Two stays hold the head of a forklift's mast to its chassis. We need the long middle member of a stay.

- The stay's pins are 1,995 mm apart.
- At each end a bought fork head with an M24 shank takes up 130 mm from the pin. It screws into a turned end plug, whose collar adds 10 mm. The plugs will be made to suit this member, but need at least 30 mm of diameter around the thread, and are welded in.
- Pull: up to 30 kN, with a rack at full height and off centre.
- Push: up to 5 kN, when the truck brakes.
- Length is adjusted at the fork heads.
- Cool, damp indoor air; the stay is in plain view.
- 40 a year.

The length follows from the pins: 1,995 − 2 × (130 + 10) = 1,715 mm. The rest is a choice of section.

A tube suits both the plugs and the push load. At 40 mm outside and 4 mm wall, the bore is 32 mm, enough for a plug with an M24 thread. The metal area is 452 mm², so 30 kN gives only 66 N/mm².

Buckling is the other check. Over the full 1,995 mm between pins the tube would buckle at about 39 kN, nearly eight times the 5 kN push.

It is S355 tube, sawn square at both ends and left without holes, because the fork heads do the adjusting. It is painted after the plugs are welded in.

The model, in build123d:

```python
"""Stay tube."""

import math
from build123d import *

CUT = Mode.SUBTRACT
DEEP_YOKE_T = 100
STAY_YOKE_Z = 3470
STAY_LOW = (720, 1715)
STAY_HIGH = (1570, STAY_YOKE_Z + DEEP_YOKE_T / 2)
STAY_D = 40
STAY_WALL = 4
STAY_END = 130
STAY_PLUG = (50, 10)
STAY_SPAN = math.dist(STAY_LOW, STAY_HIGH)
STAY_LENGTH = round(STAY_SPAN - 2 * STAY_END - 2 * STAY_PLUG[1])

with BuildPart() as tube:
    with BuildSketch():
        Circle(STAY_D / 2)
        Circle(STAY_D / 2 - STAY_WALL, mode=CUT)
    extrude(amount=STAY_LENGTH)

result = tube.part
```
